- Carries both aerials at the tail of a quadcopter and leads the battery wires out above them.
- Datum: midway between the feet of two standoffs, x toward the tail, z up, mm.
- Standoffs at y = ±16.5: 24 tall between two plates, 5.5 across at the ends, 4.6 at the waist. The upper plate ends at x = 4.2.
- Video aerial: SMA socket, 6.35 thread, hexagon 8 across flats. Its axis passes through (28, 0, 20.5) and rises 47 degrees toward the tail. The hexagon must not turn while the nut is tightened. The aerial weighs 11.5 g and is 160 long.
- Control aerial: a round body, 5 across and 36 long, lies across the craft at x = 28, z = 6.5. A stem, 3.6 across, points forward. It must go in from behind.
- Slack coaxial lead needs room inside.
- Two 4.2 mm battery leads pass over the top, within 5 of the centreline.
- Buyers may add a satellite receiver on top.
- Crashes are expected. 10,000 a year.

A long aerial on a rigid bracket snaps something in a crash, so the mount is TPU, which bends. One moulding does all the jobs. Its core leaves toward the nose, and slides form the sides, the sleeves' bores and the notch in the floor.

Two sleeves bored 5.3 mm stretch over the standoffs and fill the 24 mm between the plates.

Behind them is a hollow box, 28 mm wide with side walls of at least 2.5 mm, which holds the slack lead. Its sloping deck has a 6.5 mm hole for the socket and behind it a pocket 2 mm deep, which keeps the hexagon from turning.

The control aerial snaps through 3.8 mm mouths into 4.7 mm clips that pinch its 5 mm body. Two ribs 3.8 mm apart flank the stem.

On top, two stepped lugs form the satellite receiver's cradle. The battery leads run through the 10 mm gap between them.

The model, in CadQuery:

```python
"""Tail mount. Antenna deck, dipole clips and an empty cradle for a satellite receiver: two stepped lugs, with the battery leads between them."""

import math
import cadquery as cq

SIDES = (-1, 1)  # left, right
HEAD_H = 1.65  # the frame stands on the heads of its M3 button screws
PLATE_T = 2
DECK_T = 3
ARM_T = 5
SHORT_POST = 24
ARM_Z = HEAD_H + PLATE_T
ARM_TOP = ARM_Z + ARM_T
DECK_Z = ARM_TOP + DECK_T
TAIL_POST = (96, 16.5)
LEAD_IN = 0.3  # at the foot of the sleeves' bores and the mouth of the socket's pocket
SLEEVE_D, SLEEVE_BORE = 8.4, 5.3  # the sleeves stretch over the standoffs
WALL = 2.5
DRAFT = 1
LEAN = math.tan(math.radians(DRAFT))
MOUNT_W, MOUNT_H, MOUNT_FRONT, MOUNT_REAR, MOUNT_FLOOR = 28, 25.5, 4.7, 32, 2
MOUNT_TAIL, MOUNT_DECK = 30.5, 5.5  # where the floor ends, and how far below the socket the antenna deck begins
HEX_DEPTH = 2  # behind the deck, a pocket keeps the SMA socket's hexagon from turning
MOUNT_CEILING, MOUNT_EAVES, MOUNT_HATCH = 27, 12.5, 9.5  # the room's height under the cradle, at the rear wall and in the dipole's hatch
FLOOR_NOTCH = (17.5, 6)  # x of its end, half width; the SMA socket goes in through it
CRADLE_IN, CROWN_IN, CRADLE_OUT = 5, 6.5, 12  # from the middle: each of the cradle's two lugs, and the crown on it
CRADLE_NOSE, CRADLE_RIDGE = (0.8, 28.5), (11.8, 32.7)  # x, z
CRADLE_BACK, CRADLE_PROUD = (7.5, 16), 1  # up the deck, and out of it
CROWN, CROWN_ANGLE = (9.5, 4.5), 35  # length, height; it leans toward the nose from the lug's ridge
SLIT_END, SLIT_IN = 20, 10.5  # the slit that parts each lug from its side wall: x, and y of its floor
LEAD_GAP = 10  # up the deck, where the gap for the battery leads begins
MOUNT_WINDOW = [(7.5, 5), (18.5, 5), (7.5, 22)]
TOE_X, TOE_D, TOE_OUT = 27.5, 4, 16  # a round toe under each clip
SLEEVE_WINDOW = (11.5, 5.6, 14)  # z, depth from the front, height
CLIP_D, CLIP_BORE, CLIP_MOUTH, CLIP_OUT = 8.6, 4.7, 3.8, 17  # the clips pinch the dipole's body
RIB_GAP, RIB_T, RIB_END, RIB_H = 3.8, 2, 25.2, 8  # two ribs flank the dipole's stem
EDGE_R = 0.8
SMA_AT, SMA_ANGLE = (124, 0, DECK_Z + 20.5), 47
SMA_HOLE = 6.5
SMA_AF = 8
DIPOLE_AT = (124, 0, DECK_Z + 6.5)


def plate(side_view, half):
    """A side view's corners, drawn out straight by half to each side."""
    return cq.Workplane("XZ", origin=(0, half, 0)).polyline(side_view).close().extrude(2 * half)


def sleeve_bore(length):
    r = SLEEVE_BORE / 2
    profile = [(0, 0), (r + LEAD_IN, 0), (r, LEAD_IN), (r, length), (0, length)]
    return cq.Workplane("XZ").polyline(profile).close().revolve(360, (0, 0), (0, 1))


MOUNT_SMA = cq.Location((SMA_AT[0] - TAIL_POST[0], 0, SMA_AT[2] - DECK_Z), (0, 1, 0), 90 - SMA_ANGLE)
MOUNT_CLIP = (DIPOLE_AT[0] - TAIL_POST[0], DIPOLE_AT[2] - DECK_Z)
MOUNT_HEEL = MOUNT_FRONT + WALL


def deck(along, depth=0):
    """x and z of a point up the antenna deck from the socket, and behind its face."""
    x, _, z = (MOUNT_SMA * cq.Location((-along, 0, -depth))).toTuple()[0]
    return x, z


def deck_at(z, depth):
    return deck((z - deck(0, depth)[1]) / math.cos(math.radians(SMA_ANGLE)), depth)


def ceiling(x):
    return x, MOUNT_CEILING - x * LEAN


MOUNT_BACK = [(MOUNT_HEEL, 0), (MOUNT_TAIL, (MOUNT_TAIL - MOUNT_HEEL) * LEAN), (MOUNT_REAR, MOUNT_CLIP[1]), deck(-MOUNT_DECK)]
CRADLE_REAR = [deck(CRADLE_BACK[0], 1), *(deck(along, -CRADLE_PROUD) for along in CRADLE_BACK), CRADLE_RIDGE]


def drafted(side_view, half, y=0):
    """A side view's corners, drawn out to each side of y: by half at the mount's front, and by less toward its rear."""
    wide = lambda x: half - (x - MOUNT_FRONT) * LEAN
    wires = [cq.Wire.makePolygon([cq.Vector(x, y + side * wide(x), z) for x, z in side_view], close=True) for side in SIDES]
    return cq.Solid.makeLoft(wires, True)


def keyhole():
    """The dipole's keyhole, through both clips."""
    jaw = [(0, CLIP_MOUTH / 2), (CLIP_BORE / 2, CLIP_MOUTH / 2), (CLIP_D, CLIP_MOUTH + 0.5)]
    return (
        cq.Workplane("XZ", origin=(MOUNT_CLIP[0], CLIP_OUT, MOUNT_CLIP[1]))
        .circle(CLIP_BORE / 2)
        .extrude(2 * CLIP_OUT)
        .polyline(jaw + [(x, -z) for x, z in reversed(jaw)])
        .close()
        .extrude(2 * CLIP_OUT)
    )


def socket_seat():
    """The SMA socket's hole, and the pocket that holds four flats of its hexagon; the upper two fall away toward the nose, where the core leaves."""
    def hexagon(depth, grow):
        r, slant = (SMA_AF / 2 + grow) / math.cos(math.pi / 6), depth * math.tan(math.radians(SMA_ANGLE + DRAFT))
        corners = [(r * math.cos(math.pi / 3 * k), r * math.sin(math.pi / 3 * k)) for k in range(6)]
        return cq.Wire.makePolygon([cq.Vector(x - slant * (x < 0), y, -WALL - depth) for x, y in corners], close=True)

    pocket = cq.Solid.makeLoft([hexagon(0, 0), hexagon(HEX_DEPTH - LEAD_IN, 0), hexagon(HEX_DEPTH + LEAD_IN, 2 * LEAD_IN)], True)
    seat = cq.Workplane(obj=pocket).union(cq.Workplane().cylinder(2 * WALL, SMA_HOLE / 2))
    return cq.Workplane(obj=seat.val().moved(MOUNT_SMA))


half, inside, post, behind = MOUNT_W / 2, MOUNT_W / 2 - WALL, TAIL_POST[1], WALL + HEX_DEPTH
floor = lambda x: (x, MOUNT_FLOOR + (x - MOUNT_FRONT) * LEAN)
corner = ceiling(deck_at(MOUNT_CEILING, behind)[0] / (1 - LEAN * math.tan(math.radians(SMA_ANGLE))))
eaves, past = deck_at(MOUNT_EAVES, behind), MOUNT_REAR + WALL

crowns = (
    cq.Workplane()
    .box(CROWN[0], 2 * CRADLE_OUT, CROWN[1], centered=(False, True, False))
    .translate((-CROWN[0], 0, 0))
    .edges(">X and >Z")
    .fillet(EDGE_R)
    .rotate((0, 0, 0), (0, 1, 0), -CROWN_ANGLE)
    .translate((CRADLE_RIDGE[0], 0, CRADLE_RIDGE[1]))
    .cut(drafted([(0, 0), (past, 0), (past, 2 * MOUNT_H), (0, 2 * MOUNT_H)], CROWN_IN))
)

low = deck(LEAD_GAP, 2 * WALL)
mount = (
    plate([(MOUNT_FRONT, 0), *MOUNT_BACK, deck_at(MOUNT_H, 0), (MOUNT_FRONT, MOUNT_H)], half)
    .edges("|Y and >X")
    .fillet(2 * EDGE_R)
    .union(plate([*CRADLE_REAR, CRADLE_NOSE, ceiling(CRADLE_NOSE[0]), corner, deck_at(MOUNT_H - 1, behind)], CRADLE_OUT))
    .union(crowns)
    .cut(drafted([floor(0), floor(past), (past, MOUNT_HATCH - (past - eaves[0]) * LEAN), (eaves[0], MOUNT_HATCH), eaves, corner, ceiling(0)], inside))
    .cut(drafted([deck(LEAD_GAP, -WALL), deck(MOUNT_REAR, -WALL), (0, deck(MOUNT_REAR)[1]), (0, low[1]), low], CRADLE_IN))
    .cut(drafted([(0, -WALL), (FLOOR_NOTCH[0], -WALL), (FLOOR_NOTCH[0], WALL), (0, WALL)], FLOOR_NOTCH[1]))
)

for side in SIDES:
    sleeve = (
        cq.Workplane()
        .polyline([(0, side * (post - SLEEVE_D / 2)), (MOUNT_FRONT, side * inside), (MOUNT_HEEL, side * half), (WALL, side * (post + 1))])
        .close()
        .extrude(SHORT_POST)
        .moveTo(0, side * post)
        .circle(SLEEVE_D / 2)
        .extrude(SHORT_POST)
    )
    mount = mount.union(sleeve)

for side in SIDES:
    slit = (
        cq.Workplane("XZ")
        .workplane(offset=side * SLIT_IN)
        .polyline([(0, MOUNT_H), (SLIT_END, MOUNT_H), ceiling(SLIT_END), ceiling(0)])
        .close()
        .extrude(side * half)
    )
    mount = mount.cut(slit)
    for centre, d, out in ((MOUNT_CLIP, CLIP_D, CLIP_OUT), ((TOE_X, TOE_D / 2), TOE_D, TOE_OUT)):
        mount = mount.union(
            cq.Workplane("XZ").workplane(offset=side * CRADLE_OUT).moveTo(*centre).circle(d / 2).extrude(side * (out - CRADLE_OUT))
        )
    mount = mount.cut(sleeve_bore(SHORT_POST).translate((0, side * post, 0)))
    z, width, height = SLEEVE_WINDOW
    mount = mount.cut(
        cq.Workplane("XZ").workplane(offset=side * post).moveTo(-SLEEVE_D / 2, z).ellipse(width, height / 2).extrude(side * SLEEVE_D)
    )

mount = mount.cut(plate(MOUNT_WINDOW, CLIP_OUT).edges("|Y").fillet(EDGE_R)).cut(keyhole())

rib = [(FLOOR_NOTCH[0] + 1, MOUNT_FLOOR), (RIB_END, MOUNT_FLOOR), (RIB_END, RIB_H)]
for side in SIDES:
    mount = mount.union(cq.Workplane("XZ").workplane(offset=side * RIB_GAP / 2).polyline(rib).close().extrude(side * RIB_T))

result = mount.cut(socket_seat())
```
